This is the bottom of a diesel tank that stands on a work machine's deck, and also the foot by which the tank is held.

- The tank's walls, 508 x 450 mm outside and centred on the piece, are joined to its upper face and must be fuel-tight.
- The deck is flat 12 mm steel with four M10 threads, at 544 x 434 mm about the same centre. The 544 mm runs along the tank's 508 mm side.
- A hexagon key must reach the screws from above with the tank in place.
- Full, the tank weighs about 165 kg. Allow three times its weight upward when the machine crosses rough ground.
- 40 a year.

Bottom and foot can be one plate, which saves separate brackets and their welds on a fuel-tight wall. It is laser cut from 6 mm S355, welded to the walls and powder coated with the tank.

The plate measures 580 x 470 mm. That leaves a 36 mm ledge at each end for the screws and 10 mm along each side for the weld. The screw centres lie 18 mm from the wall, so a 16 mm cap head clears it by 10 mm. Holes are 11 mm.

The deck supports the bottom over its whole area, so the fuel does not bend it. Upward shock does: 165 kg × 3 g over four screws is 1.2 kN each. On an 18 mm lever and about 36 mm of plate width that is 100 MPa, which 6 mm carries easily. Corners are rounded to 8 mm.

CAD program (FreeCAD, mm):

```python
"""Tank base."""

import FreeCAD as App
import Part
from FreeCAD import Vector

CLEAR = {3: 3.4, 4: 4.5, 5: 5.5, 6: 6.6, 8: 9, 10: 11, 12: 13.5, 16: 17.5, 20: 22}


def corners(dx, dy, at=(0, 0)):
    return [(at[0] + i * dx / 2, at[1] + j * dy / 2) for i in (-1, 1) for j in (-1, 1)]


FOOT_T = 6
FOOT_IN = 18
UNITS = {"Fuel tank": ((590, 715), (580, 470, 640))}


def rectangle(w, h, thickness, radius):
    box = Part.makeBox(w, h, thickness, Vector(-w / 2, -h / 2, 0))
    upright = [e for e in box.Edges if e.BoundBox.ZLength > thickness / 2]
    return box.makeFillet(radius, upright)


def plate(blank, thickness, *bores):
    """A cut plate on z = 0; bores are (diameter, places)."""
    for d, spots in bores:
        blank = blank.cut([Part.makeCylinder(d / 2, thickness + 2, Vector(x, y, -1)) for x, y in spots])
    return blank


def feet(name):
    length, width, _ = UNITS[name][1]
    return corners(length - 2 * FOOT_IN, width - 2 * FOOT_IN)


length, width, _ = UNITS["Fuel tank"][1]
result = plate(rectangle(length, width, FOOT_T, 8), FOOT_T, (CLEAR[10], feet("Fuel tank")))
Part.show(result)
```
